- Seven lines lie in a flat spiral inside a robot's turning drum. This part turns with the drum, carries the spiral and holds its outer end.
- It stands on the drum's floor, z = 0, which has three M5 threads on a 120 mm circle, the first at 30 degrees.
- The drum's wall is 155 mm inside.
- In the middle a still spool has an 88 mm flange, top face at z = 9.7. The spiral slides from one to the other.
- Upright stack of lines, from below: 3, 4, 4, 4, 4, 5, 5 mm. It ends at radius 72.7, at 180 degrees.
- Motors hang down to z = 49.7.
- Swing: 340 degrees, all day, in clean air. Cable pull is light.
- Needed: 120 a year.

The spiral needs a smooth floor at the height of the spool's flange, and a grip near the drum's wall. I print both as one piece in PA12, a light nylon that needs no mould. Straight from the printer the floor would be grainy, about Ra 10 µm, and would wear the jackets and shed dust into the clean air. So each tray is blasted free of powder and then vapour-smoothed, to Ra 3 µm or better on the floor. The vapour melts the skin, which binds the last grains. This adds a step after printing, but still needs no mould. The spiral slides on the spool's flange too, so I ask the spool's designer for the same finish there.

The floor is a disc 2.5 mm thick with its top at z = 9.7. Its 90 mm bore leaves 1 mm round the spool's flange, and the bore's top edge is chamfered so that the lines do not catch. A 2.5 mm skirt round the outside and three 14 mm bosses carry the disc down to the drum's floor. Countersunk M5 screws pass through the bosses and leave nothing for the lines to ride over. At 153.6 mm across, the tray leaves 0.7 mm to the drum's wall all round.

The grip at 180 degrees rises 31 mm, 2 mm more than the stack. Its slot opens upward in steps, each 0.4 mm narrower than its line, so the lines press in from above, the thinnest first.

The part in build123d (millimetres):

```python
"""Cable tray. Turns with the drum; its grip holds the spiral's outer end.

Heights count from the robot's underside: the drum's floor, z = 0 in the brief, lies at z = 430.3 here.
Finish: printed in PA12, blasted free of powder, then vapour-smoothed to Ra 3 µm or better on the floor that carries the spiral.
"""

import math
from build123d import *

def polar(r, angles, centre=(0, 0)):
    return [(centre[0] + r * math.cos(math.radians(a)), centre[1] + r * math.sin(math.radians(a))) for a in angles]


def circle_of(d, count, start=0, centre=(0, 0)):
    return polar(d / 2, [start + 360 * k / count for k in range(count)], centre)


def pair(size, middle=0):
    return middle - size, middle + size


CLEAR = {3: 3.4, 4: 4.5, 5: 5.5, 6: 6.6, 8: 9}
DECK_Z = 396
DRUM_FLOOR_T = 12
TRAY_Z, TRAY_T, TRAY_D, TRAY_SCREWS = 440, 2.5, (90, 153.6), circle_of(120, 3, 30)  # the cables' spiral lies on it
SPIRAL_H = 31
SPIRAL_R, SPIRAL_START, SPIRAL_TURNS = (37.5, 72.7), 90, 3.25  # 1.1 m of lines, bonded edge to edge into one upright band between the grips; T winds and unwinds it by half a turn
GRIP_L = 8
T_GEAR = dict(size=25, flange=115, flange_t=9, pcd=102, screw=4, body=90, depth=27.5, face=21, length=55.5, bore=29, shaft=35, out_d=76, out_pcd=57, in_d=42, in_pcd=35.5)
GEAR_PILOT = 0.7  # the drum's floor is sunk so far over the output of the reducer that turns it
DRUM_Z = DECK_Z + T_GEAR["face"] - GEAR_PILOT + DRUM_FLOOR_T
LOOP_CABLES = (4, 4, 5, 5, 5, 4, 4, 4, 3)  # diameters of the robot's two vacuum tubes, three motor cables, three encoder cables and protective earth; seven of these nine go on into the spiral
BUNDLE = dict(zip((8, 0, 1, 6, 7, 3, 4), [*polar(7, (20, 320, 260, 80, 140)), (0, 0), *polar(7, [200])]))  # the spiral's seven lines, stacked from below in this order; the points beside them play no part here
CABLE_GRIP = 0.4  # the grip's slot is so much narrower than each line
UP = (0, 0, 1)
INTO = (Align.CENTER, Align.CENTER, Align.MAX)
ONTO = (Align.CENTER, Align.CENTER, Align.MIN)


def level(z):
    return Plane.XY.offset(z)


def spots(points, z=None, way=UP):
    """Places on a face that looks the given way."""
    return [Plane((*p, z) if z is not None else p, z_dir=way).location for p in points]


def drill(places, d, depth):
    with Locations(*places):
        Cylinder(d / 2, depth, align=INTO, mode=Mode.SUBTRACT)


def countersink(places, size, depth):
    """For an ISO 10642 head, 2.24 x the thread."""
    drill(places, CLEAR[size], depth)
    with Locations(*places):
        Cone(size / 2, 1.12 * size, 0.62 * size, align=INTO, mode=Mode.SUBTRACT)


def boss(places, d, height):
    with Locations(*places):
        Cylinder(d / 2, height, align=ONTO)


def cut(sketch, low, high):
    extrude(level(low) * sketch, high - low, dir=UP, mode=Mode.SUBTRACT)


def pad(sketch, low, high):
    extrude(level(low) * sketch, high - low, dir=UP)


def box(x0, x1, y0, y1, r=0):
    with BuildSketch() as sketch:
        with Locations(((x0 + x1) / 2, (y0 + y1) / 2)):
            RectangleRounded(abs(x1 - x0), abs(y1 - y0), r) if r else Rectangle(abs(x1 - x0), abs(y1 - y0))
    return sketch.sketch


def discs(points, d):
    with BuildSketch() as sketch:
        with Locations(*points):
            Circle(d / 2)
    return sketch.sketch


def outline(corners, r=0):
    """A polygon; a corner is (x, y), rounded by r, or (x, y, its own radius)."""
    with BuildSketch() as sketch:
        with BuildLine():
            Polyline(*[c[:2] for c in corners], close=True)
        make_face()
        for x, y, *own in corners:
            if radius := own[0] if own else r:
                fillet(sketch.vertices().sort_by_distance((x, y, 0))[0], radius)
    return sketch.sketch


def section(corners):
    """Half the section of a turned piece: corners are (diameter, z) or (diameter, z, chamfer)."""
    points = []
    for k, (d, z, *edge) in enumerate(corners):
        here = Vector(d / 2, z)
        near = [Vector(c[0] / 2, c[1]) for c in (corners[k - 1], corners[(k + 1) % len(corners)])]
        points += [here + (n - here).normalized() * edge[0] for n in near] if edge else [here]
    return Plane.XZ * outline([(p.X, p.Y) for p in points])


def stack_height(k):
    """Of a line's middle in the spiral."""
    order = list(BUNDLE)
    return TRAY_Z + sum(LOOP_CABLES[n] for n in order[:order.index(k)]) + LOOP_CABLES[k] / 2


def grip_slit(turn, r):
    """Open upward and stepped: it squeezes each line of the stack as the spiral passes at that angle and radius."""
    for k in BUNDLE:
        d = LOOP_CABLES[k]
        cut(Rot(0, 0, turn) * box(*pair((d - CABLE_GRIP) / 2, r), *pair(GRIP_L / 2)), stack_height(k) - d / 2, TRAY_Z + SPIRAL_H)


SPIRAL_END = SPIRAL_START + 360 * SPIRAL_TURNS

(bore, d), foot, under = TRAY_D, DRUM_Z + 2, TRAY_Z - TRAY_T
with BuildPart() as part:
    revolve(section([(bore, under), (d - 2 * TRAY_T, under), (d - 2 * TRAY_T, foot), (d, foot), (d, TRAY_Z), (bore, TRAY_Z, 0.5)]), Axis.Z)
    boss(spots(TRAY_SCREWS, foot), 14, under - foot)
    countersink(spots(TRAY_SCREWS, TRAY_Z), 5, TRAY_Z - foot)
    pad(Rot(0, 0, SPIRAL_END) * box(SPIRAL_R[1] - 6, d, *pair(GRIP_L / 2), 1) & discs([(0, 0)], d), TRAY_Z, TRAY_Z + SPIRAL_H)
    grip_slit(SPIRAL_END, SPIRAL_R[1])

result = part.part
```
